At each end of travel on a gantry robot's level axes, a block with a hydraulic shock absorber catches the moving mass. This part seats that block on a steel tube.

- Tube: flat face, 8 mm wall, painted steel.
- Block: footprint 90 × 35 mm, underside 12 mm above the tube's face.
- Two M8 screws on the block's centre line, 30 and 75 mm from its front end, reaching 19 mm below its underside.
- The absorber pushes backwards along the block, 24 mm above its underside.
- Worst blow: 310 J in 20 mm, so 16 kN on average; allow 18 kN.
- The block must not creep after repeated blows, and must come off for replacement.
- 180 a year.

Two M8 screws shouldn't take 18 kN in shear, so the pad needs something solid behind the block. I saw it from S235 flat bar, 105 × 40 × 20 mm, and weld it to the tube. Before welding, the front 90 mm is milled down to 12 mm. That gives the block its height and leaves a shoulder 15 mm long and 8 mm high behind it.

The block bears on 8 × 35 = 280 mm², which is 64 MPa. The shoulder's root, 15 × 40 = 600 mm², sees 30 MPa of shear. The screws only stop the block from tipping, since the push acts above the shoulder. Their threads go right through the 12 mm seat, and the screws run on into the tube's wall. The pad is 2.5 mm wider than the block on each side.

The part in CadQuery (millimetres):

```python
"""Stop pad."""

import cadquery as cq

THIN = 12
STOP_L = 90
STOP_SCREWS = [(30, 0), (75, 0)]
STOP_PAD_L, STOP_PAD_W, STOP_PAD_H = 105, 40, 20  # its shoulder stands behind the block and takes the blow
ALONG = (False, True, False)

seat = cq.Workplane("XY", origin=(0, 0, THIN))

result = (
    cq.Workplane("XY")
    .box(STOP_PAD_L, STOP_PAD_W, STOP_PAD_H, centered=ALONG)
    .cut(seat.box(STOP_L, STOP_PAD_W, STOP_PAD_H, centered=ALONG))
    .copyWorkplane(seat)
    .pushPoints(STOP_SCREWS)
    .hole(8)
)
```
